The backbone of a robot's forearm, between elbow and wrist. Distances run along it from the elbow axis; the wrist axis is at 245.

- End pieces hold it from both sides, with 30.4 between their faces, by 8 mm h7 spacers that pass right across: at 43 and 56, 7.5 each side of the centre line, and at 195 and 205.5, 8.5 each side. The spacers must sit tight in this piece.
- Room lengthways: from 34 to 215.
- A cover's spigot, 25.4 square, enters 15 mm at the elbow end.
- Covers are fixed on both sides by M2 screws on the centre line, at 78 and 178.5.
- A lead with a plug 14.6 x 5.2 enters from the side near 95 and leaves at the wrist end.
- Bending: 60 N m at the elbow's peak, in the spacer rows' plane, brought in from one side by a diagonal pair.
- 400 a year.

Bending, a lead inside and flat faces for the end pieces all suit a square tube. Stock 6061 tube of 30 x 30 x 2 needs only sawing to 175 mm and drilling. Its 26 mm inside takes the cover's spigot with 0.3 all round.

The most stressed section is at the elbow's spacers, where four holes leave 25,500 mm⁴. 60 N m then gives 60,000 x 15 / 25,500 = 35 MPa. The spacers press harder: 3.3 kN on 8 x 2, about 210 MPa, which 6061-T6 bears.

The spacers' holes are reamed 7.98 through both walls in line, so that the spacers press in square and both end pieces agree. The end at 211 leaves 1.5 mm beyond the last holes.

Three 18 mm holes go through each side, at 95, 120 and 145. The first lets the lead's plug in, being wider than its 15.5 diagonal; the others lighten the tube. The covers' screws have M2 threads straight in the wall.

CAD program (CadQuery, mm):

```python
"""Forearm tube. x = 0 is the elbow axis, and the wrist lies toward -x, so the brief's distances are negative here. The tube is centred on y = 0 and z = 0, and the spacers run along z."""

import cadquery as cq

FORE = 245
DOG = 60
SLEEVE_TIGHT = 7.98
FORE_SCREWS = (-178.5, -78)
FORE_TUBE, FORE_TUBE_WALL, FORE_TUBE_X, FORE_HOLES_X, FORE_HOLE = 30, 2, (-211, -36), (-95, -120, -145), 18
DOG_BOLTS = [(x, DOG + y) for x in (-56, -43) for y in (-7.5, 7.5)]
WRIST_BOLTS = [(x, y) for x in (39.5, 50) for y in (-8.5, 8.5)]


def make_tube(size, wall, x0, x1, drilled):
    part = (
        cq.Workplane("YZ", origin=(x0, 0, 0))
        .rect(size, size)
        .rect(size - 2 * wall, size - 2 * wall)
        .extrude(x1 - x0)
    )
    top = cq.Workplane("XY", origin=(0, 0, size / 2))
    for d, points in drilled.items():
        part = part.copyWorkplane(top).pushPoints(points).hole(d)
    return part


FORE_BOLTS = [(x, y - DOG) for x, y in DOG_BOLTS] + [(x - FORE, y) for x, y in WRIST_BOLTS]
FORE_TUBE_HOLES = {
    SLEEVE_TIGHT: FORE_BOLTS,
    FORE_HOLE: [(x, 0) for x in FORE_HOLES_X],
    2: [(x, 0) for x in FORE_SCREWS],
}

result = make_tube(FORE_TUBE, FORE_TUBE_WALL, *FORE_TUBE_X, FORE_TUBE_HOLES)
```
